The upper run of a stair climber's rubber track has to be kept low by a roller that presses on its outer side. The belt is 52 mm wide and carries lugs every 33.45 mm, 11 mm high, 25 mm wide at the root and 13 mm at the tip; the cords lie 5 mm under the lugs' roots. The roller turns at about 18 rpm on a fixed, zinc-plated shaft of 19.95 mm, between two faces 52.8 mm apart. The cords should pass 64 mm from the shaft's axis. The belt presses with about 200 N, and brings water and grit. We need 800 rollers a year.

The lugs' tips ride on a drum of 47.8 mm radius, and 12 slim teeth reach 7.5 mm into the gaps, so that roller and belt keep step. Twelve lug pitches make a circle of 63.9 mm radius at the cords, as asked.

PA6 needs no bush here. The bore opens toward both ends, so only its middle bears on the shaft: once worn in by 0.05 mm, it carries over some 10 mm, and 200 N over 10 × 20 mm is 1 MPa. At 18 rpm it slides at 0.019 m/s, which makes 0.02 MPa m/s; dry PA6 stands 0.05 or more. Moulding forms drum, teeth and bore in one shot, and 800 a year can carry a simple two-plate tool.

So the shape is the same on both sides of a middle web, with 0.55° of draft each way and no slides. In the middle, drum, web and hub are 2.2 to 2.6 mm thick and six ribs are 2 mm, so these cool evenly. The teeth, 3.4 mm thick at the root, cool last and may draw slight sinks in the drum's inner face, where nothing runs. The bore is 20.2 mm in the middle and opens to 20.7 mm at the ends. At 52 mm wide, the roller has 0.8 mm of end play.

The model, in FreeCAD:

```python
"""Hold-down roller."""

import math
from math import atan2, cos, degrees, pi, radians, sin, tan

import FreeCAD as App
import Part
from FreeCAD import Vector


def polar(r, angle):
    return Vector(r * cos(radians(angle)), r * sin(radians(angle)), 0)


BELT_PITCH = 22.3
BELT_TEETH = 114
BELT_LUGS = 76
BELT_BACK = 5
LUG_H = 11
ROLLER_TEETH = 12
LUG_PITCH = BELT_PITCH * BELT_TEETH / BELT_LUGS
ROLLER_PITCH_R = ROLLER_TEETH * LUG_PITCH / (2 * pi)
PIVOT_D, ROLLER_W, ROLLER_WALL, ROLLER_TOOTH = 20, 52, 2.2, (7.5, 3.4, 2.8)  # tooth: height, root, tip

O = Vector(0, 0, 0)
Z = Vector(0, 0, 1)


def flip(p):
    return Vector(p.x, -p.y, p.z)


def both_sides(points):
    """The points, followed back by their mirror images across the x axis."""
    return points + [flip(p) for p in reversed(points)]


def drafted(low, high, centres, height):
    """A solid between two outlines; a side with a centre is conical, one without is flat."""
    up = Vector(0, 0, height)
    sides, floor, top = [], [], []
    for i, centre in enumerate(centres):
        j = (i + 1) % len(centres)
        a, b, c, d = low[i], low[j], high[j] + up, high[i] + up
        if centre is None:
            sides.append(Part.Face(Part.makePolygon([a, b, c, d, a])))
            floor.append(Part.makeLine(a, b))
            top.append(Part.makeLine(d, c))
        else:
            u, v = high[i] - centre, high[j] - centre
            turn = degrees(atan2(u.cross(v).z, u.dot(v)))
            sides.append(Part.makeLine(a, d).revolve(centre, Z, turn))
            if (b - a).Length > 1e-6:
                floor.append(Part.Vertex(a).revolve(centre, Z, turn))
            top.append(Part.Vertex(d).revolve(centre, Z, turn))
    caps = [Part.Face(Part.Wire(floor)), Part.Face(Part.Wire(top))]
    return Part.makeSolid(Part.Shell(sides + caps))


def tooth_gap(teeth, root, tip, root_w, tip_w, height, draft):
    """The space between two straight-flanked teeth, centred on the x axis."""
    low, high = degrees(root_w / 2 / root), degrees(tip_w / 2 / tip)
    a, b = polar(root, low - 180 / teeth), polar(tip, high - 180 / teeth)
    along = (b - a).normalize()
    across = Vector(along.y, -along.x, 0)
    end = b + along * 7  # well clear of the tips
    bottom = [end, a, a]
    top = [end + across * draft, a + across * draft, a * ((root - draft) / root)]
    return drafted(both_sides(bottom), both_sides(top), [None, a, O, flip(a), None, None], height)


def pocket(outer, inner, spoke_w, corner, height, draft):
    """A round-cornered pocket between two of six spokes, centred on the x axis."""
    along, across = polar(1, -30), polar(1, 60)
    off = spoke_w / 2 + corner
    c_in = along * math.sqrt((inner + corner) ** 2 - off ** 2) + across * off
    c_out = along * math.sqrt((outer - corner) ** 2 - off ** 2) + across * off

    def outline(r):
        return both_sides([
            c_in * (1 - r / c_in.Length),
            c_in - across * r,
            c_out - across * r,
            c_out * (1 + r / c_out.Length),
        ])

    centres = [c_in, None, c_out, O, flip(c_out), None, flip(c_in), O]
    return drafted(outline(corner), outline(corner + draft), centres, height)


ROLLER_ROOT = ROLLER_PITCH_R - BELT_BACK - LUG_H - 0.05

height, root_w, tip_w = ROLLER_TOOTH
half, wall = ROLLER_W / 2, ROLLER_WALL
draft = half * tan(radians(0.55))
tip = ROLLER_ROOT + height

# The cone's seam is turned into a tooth gap
blank = Part.makeCone(tip, tip - draft, half)
blank.rotate(O, Z, 180 / ROLLER_TEETH)

gap = tooth_gap(ROLLER_TEETH, ROLLER_ROOT, tip, root_w, tip_w, half, draft)
gaps = [gap.rotated(O, Z, (k + 0.5) * 360 / ROLLER_TEETH) for k in range(ROLLER_TEETH)]

hollow = pocket(ROLLER_ROOT - wall, PIVOT_D / 2 + wall + 0.5, wall - 0.2, 0.8, half, draft)
hollow.translate(Vector(0, 0, wall / 2))
pockets = [hollow.rotated(O, Z, 180 / ROLLER_TEETH + 30 + k * 60) for k in range(6)]

bore = Part.makeCone(PIVOT_D / 2 + 0.1, PIVOT_D / 2 + 0.35, half)

roller = blank.cut(gaps + pockets + [bore])
roller = roller.fuse(roller.mirror(O, Z)).removeSplitter()

result = roller
Part.show(result)
```
